This is the body of a hollow robot joint: it holds the motor and front shaft bearing and ties the reducer to the arm. Heights count from the face that seats on the arm, positive toward the reducer.

- Arm: 120 mm bore below 0; eight M5 screws on a 132 mm circle, which also pass through the reducer; 4 mm dowel at 66 mm radius.
- Reducer: 142 mm outside, seats at +8, 112 mm centring bore; four more M5 on the 132 mm circle. It runs in grease, which must stay out of the motor.
- Stator: 94 mm outside, iron from −10 to −26, windings 5 mm longer each end. Rotor gap 0.5 mm.
- Bearing 42 × 7 mm, from −4 to +3; shaft seal 37 × 4 mm, ending at +9.5.
- Rear plate: at −32, spigot in the stator's bore, four M3 on a 100.5 mm circle.
- 230 N m peak; carries the motor's heat to the arm.
- 400 a year.

A 0.5 mm rotor gap makes concentricity the main demand. The stator bore and the bearing seat both open to the rear, so they can be turned in one chucking. I turn the housing from 6061-T6, which also conducts the motor's heat, then drill it.

The 8 mm flange is clamped between reducer and arm by the eight through screws, so joint torque passes straight through it. Four tapped holes hold the reducer on before the joint goes into the arm.

The front wall doubles as the bearing plate. A pocket 9 mm deep, from 50 to 104 mm diameter, gives the grease room and leaves a 4.5 mm floor. An O-ring groove outside the 1.5 mm centring spigot and the shaft seal's bore close that space off.

Round the stator 3 mm of wall is enough. Only the last 10 mm stays at 107 mm diameter, to give the rear plate's M3 threads metal on both sides.

CAD program (build123d, mm):

```python
"""Module housing 32. Its front wall is the front bearing plate."""

import math
from dataclasses import dataclass
from build123d import *

SEAM_GAP = 1
LEAD_IN = 0.5
PILOT_PLAY = 0.02
SPIGOT_PLAY = 0.05
BEARING_PLAY = 0.02
WIDE_CLEARANCE = {4: 4.8, 5: 6}  # round a spigot, which does the centring
SET_SCREW_L = 4
COVER_TAP = 8
STOP_ANGLE = 270
WALL_CUT_W = 14
FLANGE_T, SPIGOT_L, GEAR_SPIGOT_L, GREASE_ROOM = 8, 4, 1.5, 9
HOUSING_WALL, HOUSING_LAND = 3, 10  # round the stator, and the length of the thick end that takes the rear plate's screws
BEARING_W = 7
THIN_BEARING_W = 4
SEAL_W = 4
O_RING, O_GROOVE_W, O_GROOVE_DEPTH = 1.5, 2.2, 1.15
END_TURNS = 5
IRON_Z = -10
PLATE_HUB = 6.5
PLATE_SPIGOT = 3
CAM_W = 8
CAM_HUB_L = 4.5
CLIP_SINK = 0.3
CLIP_PLAY = 0.1
GEAR_COVER_SEAT = 2.7
TEETH_GAP = 0.8
SEAL_SHOULDER = 0.8
BRAKE_L = 12
SHAFT_TAIL = 3.5
MAGNET_RING_W = 1.2
RING_BOSS = 0.5
READ_GAP = 0.5
CARRIER_T = 2.6
CARRIER_LIP = 0.8
SHIM_T = 0.3
HUB_SHIM_T = 0.15
SENSOR_SPIGOT = 1.3
HUB_PILOT = 4
BOARD_PILLAR = 7
BOARD_D = 82
BOARD_T = 1.6
PLATE_ANGLES = (45, 135, 240, 300)
GEAR_ANGLES = (0, 90, 180, 270)  # hold the reducer on the housing
LINK_ANGLES = (30, 60, 120, 150, 210, 240, 300, 330)  # hold the module in its link
CASE_DOWEL_ANGLE = 15


@dataclass(frozen=True)
class Module:
    """One size of joint drive; sizes are diameters unless they end in _l, _t, _w, _r or _z."""

    size: int  # of the strain wave gear
    gear: float
    gear_l: float
    ring_l: float  # flexspline flange and outer bearing ring together
    gear_circle: float
    gear_pilot: float
    output: float
    output_circle: float
    flexspline: float
    screw: int
    flange: float
    flange_t: float  # under the screws that hold it in its link
    link_circle: float
    link_screw: int
    spigot: float
    stator: float
    stator_l: float
    rotor: float
    shaft: float
    shaft_bore: float
    circlip: tuple  # DIN 471: its groove's diameter, its thickness, and its width at the back and at the lugs
    nose_seal: tuple  # outside and width
    bearing: float
    bearing_grip: float  # of the inner rings on the hollow shaft; the front one holds the wave generator's rearward thrust
    seal: float
    tube: float
    bore: float
    tube_bearing: float
    brake: float
    rim_t: float
    windows: tuple  # the ring in which the sensor's ribs and webs lie
    rib_w: float
    web_t: float
    hub: float
    hub_circle: float
    hub_screw: int
    dowel: int
    cable_way: float  # through the link that the hub carries
    pad_w: float
    foot_t: float  # of the stop block
    stop_step: float  # the block's top stands back so far from the ear's cast flank
    screw_lengths: tuple  # reducer to housing, module to link, sensor to reducer, stop block's feet
    rated: float  # N m at the joint
    peak: float

    body = property(lambda m: m.stator + 13)
    plate = property(lambda m: max(m.body, BOARD_D))
    plate_circle = property(lambda m: m.stator + 6.5)
    brake_circle = property(lambda m: m.brake - 7)
    gear_angles = property(lambda m: GEAR_ANGLES if m.gear_circle == m.link_circle else (*ISO_ANGLES, *GEAR_ANGLES))
    gear_tap = property(lambda m: FLANGE_T if m.gear_circle > m.spigot else FLANGE_T + SPIGOT_L / 2)
    o_ring = property(lambda m: m.gear_pilot + 2)
    grease_room = property(lambda m: (m.bearing + 8, m.gear_pilot - 8))
    shaft_bearing = property(lambda m: (m.shaft, m.bearing, BEARING_W))
    thin_bearing = property(lambda m: (m.tube, m.tube_bearing, THIN_BEARING_W))
    tube_body = property(lambda m: m.bore + 3)
    nose = property(lambda m: m.shaft_bore + 2)
    cam_seat = property(lambda m: m.shaft - 1)
    rotor_seat = property(lambda m: m.shaft + 3)
    iron_l = property(lambda m: m.stator_l - 2 * END_TURNS)
    winding_room = property(lambda m: (m.bearing + 4, m.stator - 3))
    encoder_hub = property(lambda m: m.shaft + 2 * SET_SCREW_L)
    motor_ring = property(lambda m: (m.shaft + 2, m.shaft + 12))
    output_ring = property(lambda m: m.tube + 13)
    lead_r = property(lambda m: m.stator / 2 - 5.5)
    sensor_pilot = property(lambda m: m.output_circle - m.screw - 4)
    stop_r = property(lambda m: (m.output + m.pad_w) / 2 + 2.5)
    clear_d = property(lambda m: m.output + 4)
    path_r = property(lambda m: m.stop_r + (m.pad_w - WALL_CUT_W) / 2 - m.stop_step + 1)
    case_dowel = property(lambda m: polar(m.link_circle / 2, CASE_DOWEL_ANGLE))
    foot_angles = property(lambda m: tuple(STOP_ANGLE + side * (30 if m.gear_circle == m.link_circle else 45) for side in (-1, 1)))
    gear_z = property(lambda m: FLANGE_T + m.gear_l)
    ring_z = property(lambda m: FLANGE_T + m.ring_l)
    cover_z = property(lambda m: m.gear_z - GEAR_COVER_SEAT)
    nose_z = property(lambda m: m.cover_z + SEAL_SHOULDER + m.nose_seal[1])
    teeth_z = property(lambda m: m.cover_z - TEETH_GAP)
    groove_z = property(lambda m: m.teeth_z - CLIP_SINK)
    clip_z = property(lambda m: m.groove_z - m.circlip[1] - CLIP_PLAY)
    cam_z = property(lambda m: m.teeth_z - CAM_W)
    cam_hub_z = property(lambda m: m.cam_z - CAM_HUB_L)
    sensor_z = property(lambda m: m.gear_z + SHIM_T)
    rim_z = property(lambda m: m.sensor_z + m.rim_t)
    rib_z = property(lambda m: m.rim_z + m.screw - 1.5)
    web_z = property(lambda m: (m.rib_z + m.sensor_z - SENSOR_SPIGOT + m.web_t) / 2)
    wall_z = property(lambda m: m.rim_z + m.screw + 1)
    hub_z = property(lambda m: m.wall_z + HUB_PILOT)
    face_z = property(lambda m: m.hub_z - HUB_SHIM_T)
    pad_l = property(lambda m: m.wall_z - m.ring_z - m.foot_t - m.screw - 2.5)
    pad_z = property(lambda m: m.wall_z - SEAM_GAP - m.pad_l / 2)
    rear_z = property(lambda m: -SPIGOT_L - 2 - m.stator_l)
    rear_bearing_z = property(lambda m: m.rear_z + PLATE_SPIGOT - BEARING_W)
    brake_z = property(lambda m: m.rear_z - PLATE_HUB)
    brake_end_z = property(lambda m: m.brake_z - BRAKE_L)
    tail_z = property(lambda m: m.brake_end_z - SHAFT_TAIL)
    motor_ring_z = property(lambda m: m.tail_z - 0.7 - MAGNET_RING_W)
    reader_z = property(lambda m: m.motor_ring_z - READ_GAP - BOARD_T)
    output_ring_z = property(lambda m: m.reader_z - READ_GAP)
    tube_bearing_z = property(lambda m: m.output_ring_z - MAGNET_RING_W - RING_BOSS - THIN_BEARING_W)
    end_z = property(lambda m: m.tube_bearing_z - CARRIER_LIP)
    board_z = property(lambda m: m.reader_z - CARRIER_T - BOARD_PILLAR)


LARGE = Module(size=32, gear=142, gear_l=27.7, ring_l=18, gear_circle=132, gear_pilot=112, output=109, output_circle=99, flexspline=82, screw=5,
               flange=142, flange_t=8, link_circle=132, link_screw=5, spigot=120, stator=94, stator_l=26, rotor=60,
               shaft=30, shaft_bore=26, circlip=(27.6, 1.5, 3.4, 4.8), nose_seal=(35, 4), bearing=42, bearing_grip=0.015, seal=37,
               tube=25, bore=20, tube_bearing=32, brake=64, rim_t=7, windows=(63, 85), rib_w=1.5, web_t=1, hub=62, hub_circle=50, hub_screw=6,
               dowel=4, cable_way=25, pad_w=14, foot_t=5, stop_step=2, screw_lengths=(25, 35, 16, 40), rated=130, peak=230)
ISO_ANGLES = (45, 135, 225, 315)


def polar(radius, angle):
    return radius * math.cos(math.radians(angle)), radius * math.sin(math.radians(angle))


def circle_of(diameter, angles):
    return [polar(diameter / 2, angle) for angle in angles]


def level(z):
    return Plane.XY.offset(z)


def holes(plane, points, diameter, depth):
    """Drills the piece in hand from the plane, against its normal; a negative depth drills along it."""
    with Locations(plane.offset(-depth / 2)), Locations(*points):
        Cylinder(diameter / 2, abs(depth), rotation=(0, 0, 17), mode=Mode.SUBTRACT)


def corners(profile):
    """Radius and z of a turned outline that is given as (diameter, z) or (diameter, z, chamfer)."""
    points, out = [Vector(p[0] / 2, p[1]) for p in profile], []
    for k, p in enumerate(points):
        near = (points[k - 1], points[(k + 1) % len(points)])
        out += [p + (q - p).normalized() * profile[k][2] for q in near] if len(profile[k]) > 2 else [p]
    return [(p.X, p.Y) for p in out]


def section(profile):
    with BuildSketch(Plane.XZ, mode=Mode.PRIVATE) as half:
        Polygon(*corners(profile), align=None)
    return half.sketch


def housing_profile(m):
    front, back, seat = FLANGE_T + GEAR_SPIGOT_L, -SPIGOT_L, BEARING_W - SPIGOT_L
    pilot, spigot = m.gear_pilot - PILOT_PLAY, m.spigot - SPIGOT_PLAY
    rim = [(m.gear, m.flange_t), (m.flange, m.flange_t, LEAD_IN)] * (m.flange > m.gear)
    return [(m.seal, front, LEAD_IN), (pilot, front, LEAD_IN), (pilot, FLANGE_T), (m.gear, FLANGE_T, LEAD_IN), *rim, (m.flange, 0, LEAD_IN), (spigot, 0),
            (spigot, back, LEAD_IN), (m.body, back), (m.body, m.rear_z, LEAD_IN), (m.stator, m.rear_z, LEAD_IN), (m.stator, IRON_Z), (m.stator - 2, IRON_Z),
            (m.stator - 2, back), (m.bearing + BEARING_PLAY, back, LEAD_IN), (m.bearing + BEARING_PLAY, seat), (m.bearing - 4, seat), (m.bearing - 4, seat + 1),
            (m.seal - 3, seat + 1), (m.seal - 3, front - SEAL_W), (m.seal, front - SEAL_W)]


def ring_groove(z, inner, outer, depth):
    revolve(section([(inner, z), (outer, z), (outer, z - depth), (inner, z - depth)]), Axis.Z, mode=Mode.SUBTRACT)


m = LARGE

with BuildPart() as housing:
    revolve(section(housing_profile(m)), Axis.Z)
    ring_groove(FLANGE_T, m.o_ring + O_RING - O_GROOVE_W, m.o_ring + O_RING + O_GROOVE_W, O_GROOVE_DEPTH)
    ring_groove(FLANGE_T + GEAR_SPIGOT_L, *m.grease_room, GREASE_ROOM)
    ring_groove(-SPIGOT_L, m.stator + 2 * HOUSING_WALL, m.body + 1, -SPIGOT_L - m.rear_z - HOUSING_LAND)
    holes(level(FLANGE_T), [m.case_dowel], m.dowel, FLANGE_T)
    holes(level(FLANGE_T), circle_of(m.gear_circle, m.gear_angles), m.screw, m.gear_tap)
    holes(level(FLANGE_T), circle_of(m.link_circle, LINK_ANGLES), WIDE_CLEARANCE[m.link_screw], FLANGE_T)
    holes(level(m.rear_z), circle_of(m.plate_circle, PLATE_ANGLES), 3, -COVER_TAP)

result = housing.part
```
